Each end of a robot's wrist axle needs a closure that also clamps the parts threaded on it. The same piece should fit both ends.

The axle is 35 mm in diameter, ends 0.3 mm inside the stack, and has an M10 thread 22 mm deep in its centre. At one end the stack finishes with an aluminium plate, bored 35 mm. At the other it finishes with a steel bush of 45 mm outside diameter, standing 1 mm proud of a plate in which it slides. That sliding gap should be covered against carton dust.

When the robot swings, the load pushes along the axle with 83 kg × 6 m/s², about 0.5 kN. The closure is in plain view. 300 a year.

A plain disc does both jobs: its rim presses on the stack while one M10 screw pulls it toward the recessed axle. I turn it from C45, 55 mm in diameter and 6 mm thick, with a 10.5 mm hole.

The diameter comes from the two ends. It must overlap the 45 mm bush to cover the sliding gap, and it does so by 5 mm all round. On the aluminium plate it bears from 35 mm out to its chamfer at 53 mm, about 1,240 mm², so the softer metal is not dented by a narrow ring.

With 6 mm under the head, a 25 mm screw enters the axle by almost 19 mm, within the 22 mm of thread. The edges have 1 mm chamfers, and the disc is blackened.

CAD program (build123d, mm):

```python
"""Wrist cap."""

import math
from typing import NamedTuple
from build123d import *

def drill(*rows):
    """Cuts rows of holes from the part that is being built."""
    for row in rows:
        if row.kind == "slotted":
            extrude(row.slot(row.d), -row.deep, mode=Mode.SUBTRACT)
            extrude(row.slot(row.cone), (row.d - row.cone) / 2, taper=45, mode=Mode.SUBTRACT)
        else:
            with Locations(*[Plane(origin=p, z_dir=row.out).location for p in row.at]):
                add(row.cutter(), mode=Mode.SUBTRACT)


class Turned(NamedTuple):
    """A turned section: (diameter, up to z) outside and inside, from start. Outer corners are chamfered by edge; nose is the length of a 20 degree lead-in at the start;
    bevel is the radius, z and size of a corner that is prepared for a weld."""
    start: float
    outside: list
    inside: list = []
    edge: float = 0.5
    nose: float = 0
    bevel: tuple = ()

    def points(self):
        def stairs(steps):
            return [p for (d, to), since in zip(steps, [self.start] + [z for _, z in steps]) for p in ((d / 2, since), (d / 2, to))]
        loop = stairs(self.outside) + stairs(self.inside or [(0, self.outside[-1][1])])[::-1]
        section = []
        for before, here, after in zip(loop[-1:] + loop, loop, loop[1:] + loop[:1]):
            back, on = Vector(before) - Vector(here), Vector(after) - Vector(here)
            size = self.bevel[2] if here == self.bevel[:2] else min(self.edge, back.length * 0.4, on.length * 0.4)
            if self.nose and here == loop[0]:
                section += [(here[0] - self.nose * math.tan(math.radians(20)), here[1]), (here[0], here[1] + self.nose)]
            elif here[0] > 0 and on.cross(back).Z > 0 and size >= 0.2:
                section += [tuple(Vector(here) + way.normalized() * size)[:2] for way in (back, on)]
            else:
                section.append(here)
        return section


def half_section(points):
    with BuildSketch(Plane.XZ) as sketch:
        with BuildLine():
            Polyline(*points, close=True)
        make_face()
    return sketch.sketch


def turned(section, *holes):
    with BuildPart() as piece:
        revolve(half_section(section.points()), Axis.Z)
        drill(*holes)
    return piece.part


WRIST_CAP = Turned(0, [(55, 6)], [(10.5, 6)], 1)

result = turned(WRIST_CAP)
```
